In the small head that tilts a spray gun, one wall carries both the drive and the inner end of the tilt shaft. It stands between a top and a bottom plate 136 mm apart, each with M4 screws 30 mm and 4 mm dowels 18 mm either side of the middle. Below the top plate, the gearbox axis is at 40 mm and the shaft's at 105 mm. The gearbox has a 35 mm pilot and four M4 threads on a 46 mm circle, and must shift 1 mm either way to tension a belt that pulls up to 416 N. The shaft runs in a 12 × 28 × 8 mm bearing, fitted from the belt's side. Covers 76 mm apart close front and back, with M3 screws 45 and 118 mm down. Sixty a year.

Shaft and gearbox have to stay parallel under the belt's pull, so one milled plate holds both. It is aluminium 6061, 10 mm thick, 76 mm wide and 136 mm high. Ten millimetres takes the 8 mm bearing and leaves a 2 mm lip behind it, with a 22 mm opening.

For belt tension, the gearbox's pilot and its four screws sit in slots that allow 1 mm each way along the line between the axes. The pilot slot guides the gearbox as it moves.

The top and bottom edges have M4 threads and tight 4 mm dowel holes. The dowels fix the bearing's position relative to the head's other wall; screws alone would leave it their clearance. The M3 threads for the covers are in the two side edges.

CAD program (build123d, mm):

```python
"""Head motor plate. z = 0 is the upper face of the head's top plate, 10 mm above this plate's top edge; x points from the belt's side to the gearbox's."""

import math
from build123d import *

UP = (0, 0, 1)
DOWN = (0, 0, -1)
LEFT = (-1, 0, 0)
RIGHT = (1, 0, 0)
LOW = (Align.CENTER, Align.CENTER, Align.MIN)
BOTH = (-1, 1)
CORNERS = [(-1, -1), (1, -1), (1, 1), (-1, 1)]
PITCH = {3: 0.5, 4: 0.7, 5: 0.8, 6: 1, 8: 1.25, 16: 2}
CLEAR = {3: 3.4, 4: 4.5, 5: 5.5, 6: 6.6, 8: 9, 16: 17.5}
LEAD_IN = 0.5
HEAD_PIN = (4, 16)
PIN_FIT = 0.02
B6001 = (12, 28, 8)
GEARBOX_42 = (42, 35, 46, 4, 10, 26)
TILT_CENTRES = 65
TAKE_UP = 1
HEAD_H = 156
HEAD_X = (-24, 53)
HEAD_D = 76
HEAD_PLATE_T = 10
SIDE_PLATE_T, MOTOR_PLATE_X, TILT_MOTOR_Z, HEAD_BOLT_Y, HEAD_PIN_Y = 16, 26, -50, 30, 18
TILT_Z = TILT_MOTOR_Z - TILT_CENTRES
SIDE_MID, MOTOR_PLATE_MID = HEAD_X[0] + SIDE_PLATE_T / 2, MOTOR_PLATE_X + HEAD_PLATE_T / 2
TILT_SEAL = (12, 22, 7)
COVER_SCREWS = [(-4, -5), (45, -5)] + [(x, z) for x in (SIDE_MID, MOTOR_PLATE_MID) for z in (-55, -128)]


def at(point, way=UP):
    return Plane(point, z_dir=way).location


def frame_at(point, x, z):
    return Plane(point, x_dir=x, z_dir=z).location


def square(pitch, middle=(0, 0)):
    """The corners of a square or rectangle of holes."""
    a, b = pitch if isinstance(pitch, tuple) else (pitch, pitch)
    return [(middle[0] + sx * a / 2, middle[1] + sy * b / 2) for sx, sy in CORNERS]


def diagonal(circle, middle=(0, 0)):
    """Four holes on a bolt circle, at 45 degrees."""
    return square(circle / math.sqrt(2), middle)


def on_y(y, points):
    return [(x, y, z) for x, z in points]


def span(size, middle=0):
    return middle - size / 2, middle + size / 2


def block(xs, ys, zs, mode=Mode.ADD):
    with Locations((xs[0], ys[0], zs[0])):
        Box(xs[1] - xs[0], ys[1] - ys[0], zs[1] - zs[0], align=Align.MIN, mode=mode)


def boss(points, way, d, length, mode=Mode.ADD):
    with Locations(*[at(p, way) for p in points]):
        Cylinder(d / 2, length, align=LOW, mode=mode)


def drill(points, way, d, depth):
    boss(points, way, d, depth, Mode.SUBTRACT)


def seat(point, way, d, depth):
    """A bore that takes a bearing, seal or pilot, with its lead-in."""
    drill([point], way, d, depth)
    with Locations(at(point, way)):
        Cone(d / 2 + LEAD_IN, d / 2, LEAD_IN, align=LOW, mode=Mode.SUBTRACT)


def gearbox_seat(face, size, wall):
    """Slots along the face's x for a gearbox's pilot and screws: it slides in them to tighten its belt."""
    _, pilot, circle, m, *_ = size
    with BuildSketch(Plane(face)) as slots:
        SlotCenterToCenter(2 * TAKE_UP, pilot + 0.1)
        with Locations(*diagonal(circle)):
            SlotCenterToCenter(2 * TAKE_UP, CLEAR[m])
    extrude(slots.sketch, amount=wall, dir=Plane(face).z_dir, mode=Mode.SUBTRACT)
    with BuildSketch(Plane(face)) as mouth:
        SlotCenterToCenter(2 * TAKE_UP, pilot + 0.1 + 2 * LEAD_IN)
    extrude(mouth.sketch, amount=2 * LEAD_IN, taper=45, mode=Mode.SUBTRACT)


def tap(points, way, m, depth):
    """Blind threads, drilled three pitches deeper."""
    drill(points, way, m, depth)
    drill(points, way, m - PITCH[m], depth + 3 * PITCH[m])


HEAD_INNER_Z = (HEAD_PLATE_T - HEAD_H, -HEAD_PLATE_T)


def cover_threads(xs, zs):
    for s in BOTH:
        tap(on_y(s * HEAD_D / 2, [(x, z) for x, z in COVER_SCREWS if xs[0] < x < xs[1] and zs[0] < z < zs[1]]), (0, -s, 0), 3, 7)


def head_wall(xs):
    block(xs, span(HEAD_D), HEAD_INNER_Z)
    for z, way in zip(HEAD_INNER_Z, (UP, DOWN)):
        tap([(sum(xs) / 2, s * HEAD_BOLT_Y, z) for s in BOTH], way, 4, 10)
        drill([(sum(xs) / 2, s * HEAD_PIN_Y, z) for s in BOTH], way, HEAD_PIN[0] - PIN_FIT, HEAD_PIN[1] / 2)
    cover_threads(xs, HEAD_INNER_Z)


with BuildPart() as wall:
    head_wall((MOTOR_PLATE_X, MOTOR_PLATE_X + HEAD_PLATE_T))
    seat((MOTOR_PLATE_X, 0, TILT_Z), RIGHT, B6001[1], B6001[2])
    drill([(MOTOR_PLATE_X, 0, TILT_Z)], RIGHT, TILT_SEAL[1], HEAD_PLATE_T)
    gearbox_seat(frame_at((MOTOR_PLATE_X + HEAD_PLATE_T, 0, TILT_MOTOR_Z), UP, LEFT), GEARBOX_42, HEAD_PLATE_T)

result = wall.part
```
